Eight battery cells in aluminium cans stand in a folded steel case. Something must keep the cans off the steel floor.

- Case inside: 299.5 wide. The floor meets the back in a bend of 3 mm inside radius.
- The floor stops 6 mm short of each end wall, which leaves two slots.
- Cells: together 291.5 wide and 174 deep, 21.6 kg, starting 4 mm from the back.
- Battery voltage: 25.6 V nominal.
- The truck shakes the cells for years, and grit may get between. The material must not feed a fire.
- It must stay put while the cells are lowered in.
- 1,000 a year.

The piece has to insulate, resist wear and not burn on. Flame-retardant polycarbonate sheet does all three. A plain rectangle costs little to cut on a steel-rule die, and self-adhesive sheet holds it while the cells go in.

At 25.6 V almost any film would insulate. Rubbing decides the thickness: 2 mm leaves plenty to wear through if grit gets under a can. The pressure is slight, 212 N over about 50,000 mm².

It measures 298.5 x 176 mm. Across the case that leaves 0.5 mm at each end and covers both slots, over which the outer cells hang slightly. In depth it reaches 1 mm beyond the cells at front and back, and stops 3 mm from the case's back, so it lies flat and doesn't climb the bend. The corners are rounded by 3 mm.

The part in FreeCAD (millimetres):

```python
"""Floor liner."""

import FreeCAD as App
import Part
from FreeCAD import Vector

CELL = (174, 36, 205)
CELLS = 8
CASE_T = 3
CELL_GAP = 4
SEPARATOR_T, LINER_T = 0.5, 2  # both are cut from self-adhesive sheet
CELL_PITCH = CELL[1] + SEPARATOR_T
CASE_W = CELLS * CELL_PITCH - SEPARATOR_T + 2 * (CASE_T + CELL_GAP)
LINER = (CELL[0] + 2, CASE_W - 2 * CASE_T - 1)
SHEET_R = 3
size = LINER
thickness = LINER_T

sheet = Part.makeBox(size[0], size[1], thickness, Vector(-size[0] / 2, -size[1] / 2, 0))
corners = [e for e in sheet.Edges if e.BoundBox.ZLength > thickness / 2]
sheet = sheet.makeFillet(SHEET_R, corners)

result = sheet
Part.show(result)
```
